- Lifts oil in a hand pump and lets it through on the way down. Datum: its flat upper face, which is also the valve seat.
- Cylinder: 84 mm bore, anodised aluminium, 84 mm of travel.
- Valve disc: 56 mm across with a 10.3 mm hole; it lifts 4 mm off the seat.
- Rod: an 8 mm stud, threaded from 11 to 26 mm below the datum. Its shoulder bears on a 16 x 1.6 mm washer whose top is 0.4 mm below the datum. A second washer and a nut 9.2 mm high clamp from below with 6.3 kN.
- The cap above stops the piston on a flat ring of 70 mm inside diameter.
- Rings: an O-ring of 3.5 mm cord, squeezed 10 to 30%, and a PTFE guide strip 1.5 x 6 mm.
- Room below the datum: 50 mm.
- Loads: 1.65 bar, and 430 N sideways.
- Oil to 60 °C. Yearly need 8,000.

I die-cast the piston in A380 with its ports cored. The valve face, lands, grooves and rod hole are then turned in one chucking, so they run true to each other.

Six 12 mm ports lie on an 18 mm radius. The disc overlaps them by 4 mm outside. The crown is 4 mm thick, with ribs between the ports. The hub is 12 mm deep and bears 6,300 N / 146 mm² = 43 MPa under its washers. A counterbore sinks the upper washer below the seat.

The body is 83.2 mm across, 0.4 mm clear of the bore all round. The guide strip's groove, 80.9 mm across, brings the strip to 83.9 mm, so PTFE takes the side load and the aluminium stays off the cylinder. The O-ring's groove is 77.8 mm across, which gives 11% squeeze, near the low end to keep friction down. The skirt is 27 mm long and keeps about 2.7 mm of wall behind that groove.

The part in FreeCAD (millimetres):

```python
"""Piston."""

import math

import FreeCAD as App
import Part
from FreeCAD import Vector

STOCK = 0.5
BORE = 84
STUD_HOLE = 8.1
WASHER_D, WASHER_T, WASHER_SINK = 16, 1.6, 0.4  # ISO 7089 M8 on both sides of the hub; the upper lies below the valve face
PISTON_D, PISTON_H, CROWN_D, CROWN_H, LAND_END, HUB_H = 83.2, 27, 78, 2.5, 21.5, 12
GROOVE_D = 77.8
GROOVE_W = 4.7
GROOVE_TOP = 6
BAND_GROOVE_D = 80.9
BAND_GROOVE_W = 6.2
BAND_TOP = 13
PORTS = 6
PORT_D = 12
PORT_R = 18

Z = Vector(0, 0, 1)


def spun(points):
    """The solid of a half section (radius, height) about z."""
    outline = Part.makePolygon([Vector(x, 0, z) for x, z in points + points[:1]])
    return Part.Face(outline).revolve(Vector(0, 0, 0), Z, 360)


def around(shape, start):
    """Copies of the shape about z, one per port, from the start angle."""
    return [shape.rotated(Vector(0, 0, 0), Z, start + i * 360 / PORTS) for i in range(PORTS)]


PISTON_ROOM = [(0, -PISTON_H), (36.8, -PISTON_H), (36, -4), (9.5, -4), (9, -HUB_H), (0, -HUB_H)]

r = PISTON_D / 2
room = spun(PISTON_ROOM)
room = room.makeFillet(1.5, [
    e for e in room.Edges
    if isinstance(e.Curve, Part.Circle) and abs(e.Curve.Center.z + 4) < 0.01
])
piston = spun([
    (0, 0), (CROWN_D / 2, 0), (CROWN_D / 2, -CROWN_H), (r - 0.5, -CROWN_H), (r, -CROWN_H - 0.5),
    (r, -LAND_END), (40.3, -LAND_END), (40, -PISTON_H), (0, -PISTON_H),
]).cut(room)

# ribs between the ports
top_y = 2.6 / 2
bottom_y = top_y - 7 * math.tan(math.radians(2))
section = Part.makePolygon([
    Vector(7.5, -top_y, -3), Vector(7.5, top_y, -3),
    Vector(7.5, bottom_y, -10), Vector(7.5, -bottom_y, -10),
    Vector(7.5, -top_y, -3),
])
rib = Part.Face(section).extrude(Vector(30, 0, 0))
piston = piston.multiFuse(around(rib, 180 / PORTS))

port = Part.makeCone(PORT_D / 2 + 0.2, PORT_D / 2, 4 + STOCK, Vector(PORT_R, 0, -4))
for cutter in around(port, 0):
    piston = piston.cut(cutter)

for root, width, top in (GROOVE_D, GROOVE_W, GROOVE_TOP), (BAND_GROOVE_D, BAND_GROOVE_W, BAND_TOP):
    base = Vector(0, 0, -top - width)
    groove = Part.makeCylinder(BORE / 2, width, base).cut(Part.makeCylinder(root / 2, width, base))
    piston = piston.cut(groove)

sink = WASHER_T + WASHER_SINK
piston = piston.cut(Part.makeCylinder(STUD_HOLE / 2, PISTON_H, Vector(0, 0, -PISTON_H)))
piston = piston.cut(Part.makeCylinder((WASHER_D + 0.5) / 2, sink, Vector(0, 0, -sink)))

result = piston.removeSplitter()
Part.show(result)
```
